- Job: drive a turbocharger's shaft from exhaust gas, 1 N m at 170,000 rpm, anticlockwise seen from the compressor end.
- Datum: the shaft's end face; distances run towards the gas outlet.
- Shaft: 11.6 mm across, with a 6 mm bore, 2.5 mm deep, in its end. The two must become one rigid rotor.
- Heat shield: a fixed sheet that reaches 0.5 mm from the datum, with a 13.2 mm hole.
- Vane ring: fixed round the wheel's back, with a 45.2 mm bore that ends 3 mm from the datum.
- Gas enters from all round between 3 and 10.15 mm. Guide vanes come in to radius 23.8.
- Housing: wall at 10.15 mm, then a 3 mm round into a 38.8 mm bore that ends at 29 mm in a wider cone.
- A fitter must be able to hold the rotor from this end while tightening a nut at the other.
- Gas at up to 830 °C. The foundry pours no nickel alloys.
- 20,000 a year.

The wheel is an investment casting in the nickel alloy Inconel 713C, bought outside, as the foundry pours no nickel alloys. The hub carries an estimated 330 MPa at full speed. Even at 700 °C 316 stainless steel, which the foundry could pour, yields at about 130 MPa: the hub would be loaded some 2.5 times too high and the wheel could burst. Inconel 713C yields at about 700 MPa at that heat, 2.1 times the load.

The wheel is 44 mm across and 38 mm at the outlet, 0.4 mm clear of the bore. Its nine blades have radial fibres, so that speed pulls them rather than bending them, and so that an insert can be drawn out of each passage of the wax die. They thin from about 2.4 mm at the hub to 1.3 mm at the tip, with 0.6 mm root fillets.

A 6 mm pilot, 1.5 mm long, centres the wheel in the shaft for an electron-beam ring weld, which joins this alloy to a steel shaft in many turbochargers. It leaves 1 mm of the bore hollow, which holds back heat. The nose ends in a hexagon, 11 mm across flats, for a socket.

The part in FreeCAD (millimetres):

```python
"""Turbine wheel, an investment casting in Inconel 713C, bought outside.

z = 0 is the shaft's end face, and the gas outlet lies towards -z. WELD_Z, CARTRIDGE_Z and NOZZLE_Z
are levels from the turbine housing's rim, which lies at z = 17 here.
"""

import math

import FreeCAD as App
import Part
from FreeCAD import Vector

BLADE_ROOT_R = 0.6
TIP_GAP = 0.4
SHAFT_HEAD_D = 11.6
WELD_Z = -17
WELD_PILOT_D = 6
WELD_PILOT_L = 1.5
TURBINE_R, EXDUCER_R, TURBINE_BLADES, TURBINE_L, TURBINE_NOSE_R, TURBINE_DISC = 22, 19, 9, 31, 6.5, (-1.7, -3.1)
NOSE_FLATS, NOSE_HEX_L = 11, 5  # a socket holds the rotor here while its nut is tightened
TURBINE_CAMBER = (0, -18, -24, -0.6)
TURBINE_BLADE = [(4, 2.8, 0), (13, 1.7, 0), (23, 1.3, 0)]
CARTRIDGE_Z = -14
VANE_RING_T = 6
NOZZLE_GAP = 7.15
PILOT_ROUND = 3
NOZZLE_Z = CARTRIDGE_Z - VANE_RING_T - NOZZLE_GAP
TURBINE_WALL_Z = NOZZLE_Z + TIP_GAP - WELD_Z
HUB_ROUND = 14
HEAD_ROUND = 0.6

ORIGIN, AXIS = Vector(0, 0, 0), Vector(0, 0, 1)


def blade(sections, camber):
    foot, bend, edge, wrap = camber
    steps = [k / 6 for k in range(7)]
    wires = []
    for x, thickness, backsweep in sections:
        line = Part.BezierCurve()
        line.setPoles([Vector(x, -backsweep, foot), Vector(x, 0, bend), Vector(x, wrap * x, edge)])
        length = line.length()
        left, right = [], []
        for t in steps:
            u = line.parameterAtDistance(t * length, 0)  # even steps along the length
            point, tangent = line.value(u), line.tangent(u)[0]
            side = Vector(0, -tangent.z, tangent.y) * (thickness / 2)
            left.append(point + side)
            right.append(point - side)
        tip = line.value(1) + line.tangent(1)[0] * (thickness / 2)
        left_side, right_side = Part.BSplineCurve(), Part.BSplineCurve()
        left_side.interpolate(left)
        right_side.interpolate(right[::-1])
        wires.append(
            Part.Wire(
                [
                    left_side.toShape(),
                    Part.Arc(left[-1], tip, right[-1]).toShape(),
                    right_side.toShape(),
                    Part.LineSegment(right[0], left[0]).toShape(),
                ]
            )
        )
    return Part.makeLoft(wires, True, False, False, 8)


def turned(before, centre, after, seam=0):
    """Solid of revolution from (r, z) points, with an arc about centre between the two runs."""
    before = [Vector(r, 0, z) for r, z in before]
    after = [Vector(r, 0, z) for r, z in after]
    centre = Vector(centre[0], 0, centre[1])
    start, end = before[-1] - centre, after[0] - centre
    middle = centre + (start + end).normalize() * start.Length
    profile = Part.Wire(
        Part.makePolygon(before).Edges
        + [Part.Arc(before[-1], middle, after[0]).toShape()]
        + Part.makePolygon(after + [before[0]]).Edges
    )
    return Part.Face(profile).revolve(ORIGIN, AXIS, 360).rotated(ORIGIN, AXIS, seam)


back, face = TURBINE_DISC
tip_r, wall_z, pilot_r = TURBINE_R, TURBINE_WALL_Z, WELD_PILOT_D / 2

# the seam of the disc's round lies inside a blade, so that no root fillet has to cross it
nose_top = face - HUB_ROUND
disc = turned(
    [(0, 2), (30, 2), (30, face), (TURBINE_NOSE_R + HUB_ROUND, face)],
    (TURBINE_NOSE_R + HUB_ROUND, nose_top),
    [(TURBINE_NOSE_R, nose_top), (0, nose_top)],
    seam=18.3,
)
nose = Part.makeCylinder(TURBINE_NOSE_R, nose_top + TURBINE_L, Vector(0, 0, -TURBINE_L))
hub = disc.fuse(nose)

one_blade = blade(TURBINE_BLADE, TURBINE_CAMBER)
blades = [
    one_blade.rotated(ORIGIN, AXIS, (180 + 360 * k) / TURBINE_BLADES) for k in range(TURBINE_BLADES)
]


def on_hub(edge):
    """Both ends of the edge touch the hub."""
    return all(hub.distToShape(vertex)[0] < 0.01 for vertex in edge.Vertexes)


def circle_or_upright(edge):
    curve = edge.Curve
    return isinstance(curve, Part.Circle) or (
        isinstance(curve, Part.Line) and abs(curve.Direction.z) > 0.9999
    )


# blade roots: the hub's own edges are circles and upright seams
wheel = hub.multiFuse(blades)
roots = [edge for edge in wheel.Edges if not circle_or_upright(edge) and on_hub(edge)]
wheel = wheel.makeFillet(BLADE_ROOT_R, roots)

# back of the disc, shaft head, weld pilot and blade tips
envelope = turned(
    [
        (0, WELD_PILOT_L),
        (pilot_r, WELD_PILOT_L),
        (pilot_r, 0),
        (SHAFT_HEAD_D / 2, 0),
        (SHAFT_HEAD_D / 2, back + HEAD_ROUND),
    ],
    (SHAFT_HEAD_D / 2 + HEAD_ROUND, back + HEAD_ROUND),
    [(SHAFT_HEAD_D / 2 + HEAD_ROUND, back), (tip_r, back), (tip_r, -40), (0, -40)],
)

# exducer shroud line, its seam between two blades
shroud_round = PILOT_ROUND + TIP_GAP
shroud = turned(
    [(30, wall_z), (EXDUCER_R + shroud_round, wall_z)],
    (EXDUCER_R + shroud_round, wall_z - shroud_round),
    [(EXDUCER_R, wall_z - shroud_round), (EXDUCER_R, -40), (30, -40)],
    seam=23,
)

# hexagon on the nose, a corner on +x
corner_r = NOSE_FLATS / 2 / math.cos(math.pi / 6)
hex_bottom = -TURBINE_L - NOSE_HEX_L
hexagon = [
    Vector(corner_r * math.cos(k * math.pi / 3), corner_r * math.sin(k * math.pi / 3), hex_bottom)
    for k in range(6)
]
hex_bar = Part.Face(Part.makePolygon(hexagon + [hexagon[0]])).extrude(Vector(0, 0, 2 * NOSE_HEX_L))
nose_cut = Part.makeCylinder(NOSE_FLATS, 2 * NOSE_HEX_L, Vector(0, 0, hex_bottom)).cut(hex_bar)

result = wheel.common(envelope).cut(shroud).cut(nose_cut)
Part.show(result)
```
